Design the shaft that carries a toy quadcopter's propeller. Heights are from the floor of the gear's blind bore, which is the shaft's lower end.
- Gear: plastic, bore 1.45 mm, from 0 to 4.2 mm.
- Two oiled bronze bushes, bore 1.5 mm: 4.4 to 6.4 mm and 21.6 to 23.6 mm.
- Propeller adapter: plastic, starts at 23.6 mm; blind bore 1.44 mm up to 28.4 mm, then 1.25 mm up to 31 mm.

The gear is pressed on first. The shaft then goes up through the bushes and the adapter is pressed on until it bottoms, which must leave 0.2 mm end play.

It turns at up to 6,350 rpm with 5 mN m and 0.42 N of lift. A crash can knock the propeller sideways with 10 N, at 36.8 mm. Yearly need: 400,000.

The crash sets the material. 10 N at 14.2 mm above the upper bush's middle is 142 N mm; on a 1.46 mm journal that gives 465 MPa. Normalised C45 yields at less, so the finished blank is hardened to 48 HRC.

The diameters step down upward, so the shaft can pass the bushes:
- 1.5 mm for 4.2 mm, a 0.05 mm press in the gear;
- 1.46 mm up to 28 mm, with 0.04 mm clearance in the bushes;
- 1.3 mm at the tip, a 0.05 mm press in the adapter.

The full journal runs 4.4 mm into the adapter, so the thin tip is not at the upper bush, where bending is greatest. Both ends are knurled to carry torque in plastic.

At 400,000 a year the blanks are formed from soft wire on a header and knurled, and only then hardened: at 48 HRC the steel could be neither headed nor knurled. Grinding then sets the journal and the 31 mm length, which fixes the end play.

The model, in CadQuery:

```python
"""Rotor shaft."""

import cadquery as cq

GEAR_HUB_H = 5.2
GEAR_FLOOR = 1
SHAFT_D = 1.5
SHAFT_L = 31
JOURNAL_D, JOURNAL_FROM, JOURNAL_TO, TIP_D = 1.46, GEAR_HUB_H - GEAR_FLOOR, 28, 1.3  # along the shaft; the journal runs on 4.4 into the adapter


def shaft_profile(journal_d, length):
    """The gear's seat, the journal, and a tip that passes the bushes with its knurl."""
    seat, journal, tip, point = SHAFT_D / 2, journal_d / 2, TIP_D / 2, 0.2
    step = [(seat, JOURNAL_FROM), (journal, JOURNAL_FROM)] if journal < seat else []
    return [(0, 0), (seat - point, 0), (seat, point), *step, (journal, JOURNAL_TO), (tip, JOURNAL_TO + point), (tip, SHAFT_L - point), (tip - point, length), (0, length)]


journal_d = JOURNAL_D
length = SHAFT_L

shaft = (
    cq.Workplane("XZ")
    .polyline(shaft_profile(journal_d, length))
    .close()
    .revolve(360, (0, 0, 0), (0, 1, 0))
)

result = shaft
```
